- It joins a wheel's gearmotor to a mower's plastic chassis and holds the wheel shaft's bearings.
- Datum: its chassis-side face; distances run outward along the shaft.
- Gearbox: 42 mm across, against the datum, with a pilot of 20.97 × 2 mm and four M4 threads on a 35 mm circle.
- Chassis: four bosses at (±27, ±17) mm for 4.2 mm screws, and a gasket ring from 41.2 to 49 mm across.
- Shaft 12 mm; two bearings of 12 × 21 × 5, with a 5 mm spacer between their inner rings; shaft seal 12 × 18 × 3 outside them.
- The wheel's hub turns from 22.6 mm outward.
- Worst wheel load: 99 N radial at 25.8 mm, with 37 N sideways at 110 mm radius. Peak torque 7 N m.
- Wet grass and splash.
- 16,000 a year.

Bearings need a stiff, true seat, and 16,000 a year pays for a die, so this is an A380 die casting. Its face and bore are cut in one chucking, which keeps both bearings in line and square to the gearbox.

One 21 mm bore, 17 mm deep, takes the gearbox pilot, both bearings and the gap between them: 2 + 5 + 5 + 5. The bore then steps to 18 mm for the seal. That step stops the outer bearing, and the gearbox closes the other end, so no retaining ring is needed. A 1 mm lip stops the seal, which stands 1 mm clear of the bearing. The whole is 22 mm long and clears the hub by 0.6.

The outer bearing sees at most 99 × 21.3/10 + 37 × 110/10 = about 620 N, or 6 MPa on its 21 × 5 mm seat. The wall there is about 2.7 mm.

The flange measures 66 × 50 × 4 mm and covers the gasket. At 7 N m each chassis screw position carries 55 N.

The part in CadQuery (millimetres):

```python
"""Drive housing. z runs outward along the shaft; the chassis-side face, the datum, lies at z = 1.2, the thickness of the squeezed gasket."""

import math
import cadquery as cq

CLEAR_D = 4.6
DRIVE_GASKET = 1.2
FLANGE_SIZE, FLANGE_THICK, FLANGE_ROUND = (66, 50), 4, 8
DRIVE_SCREWS = [(u, v) for u in (-27, 27) for v in (-17, 17)]
GEARBOX_CIRCLE = 35
DRIVE_BEARING = (12, 21, 5)  # 6801-2RS
DRIVE_SEAT = DRIVE_BEARING[1]  # H7: the outer rings stand still, captive between the seat's shoulder and the gearbox's pilot
DRIVE_SEAL = (12, 18, 3)
HOUSING_LENGTH, HOUSING_D, GEARBOX_PILOT, BEARING_GAP = 22, 27, 2, 5
HOUSING_LIP = (15, 1)  # bore and thickness of the shoulder for the seal


def tan(degrees):
    return math.tan(math.radians(degrees))


def peg(d, z0, z1, draft):
    """A round boss or core pin, d across at z0, that narrows toward z1 by its draft (widens, if that is negative)."""
    length = abs(z1 - z0)
    return cq.Solid.makeCone(d / 2, d / 2 - length * tan(draft), length, cq.Vector(0, 0, z0), cq.Vector(0, 0, math.copysign(1, z1 - z0)))


HOUSING_BACK, HOUSING_END = DRIVE_GASKET, DRIVE_GASKET + HOUSING_LENGTH
BEARING_Z = (HOUSING_BACK + GEARBOX_PILOT, HOUSING_BACK + GEARBOX_PILOT + DRIVE_BEARING[2] + BEARING_GAP)
BEARING_END, DRIVE_SEAL_END = BEARING_Z[1] + DRIVE_BEARING[2], HOUSING_END - HOUSING_LIP[1]  # the seal stands 1 clear of the bearing


def circle_of(diameter, start=0):
    """Four places on a bolt circle."""
    return [(diameter / 2 * math.cos(math.radians(start + 90 * k)), diameter / 2 * math.sin(math.radians(start + 90 * k))) for k in range(4)]


def drive_housing_casting():
    flange = cq.Sketch().rect(*FLANGE_SIZE).vertices().fillet(FLANGE_ROUND).reset()
    pin = peg(CLEAR_D + 0.3, HOUSING_BACK + FLANGE_THICK, HOUSING_BACK, 3)
    pins = cq.Workplane("XY").pushPoints(DRIVE_SCREWS + circle_of(GEARBOX_CIRCLE)).eachpoint(lambda loc: pin.moved(loc))
    return (
        cq.Workplane("XY", origin=(0, 0, HOUSING_BACK))
        .placeSketch(flange)
        .extrude(FLANGE_THICK, taper=2)
        .union(cq.Workplane(obj=peg(HOUSING_D, HOUSING_BACK + FLANGE_THICK, HOUSING_END, 1.2)))
        .edges("%CIRCLE")
        .edges(cq.selectors.RadiusNthSelector(-1))
        .fillet(0.5)
        .cut(pins)
    )


seat, seal, lip = DRIVE_SEAT / 2, DRIVE_SEAL[1] / 2, HOUSING_LIP[0] / 2
bore = (
    cq.Workplane("XZ")
    .polyline([(0, HOUSING_BACK), (seat + 0.5, HOUSING_BACK), (seat, HOUSING_BACK + 0.5), (seat, BEARING_END), (seal + 0.5, BEARING_END),
               (seal, BEARING_END + 0.8), (seal, DRIVE_SEAL_END), (lip, DRIVE_SEAL_END), (lip, HOUSING_END), (0, HOUSING_END)])
    .close()
    .revolve(360, (0, 0, 0), (0, 1, 0))
)

result = drive_housing_casting().cut(bore)
```
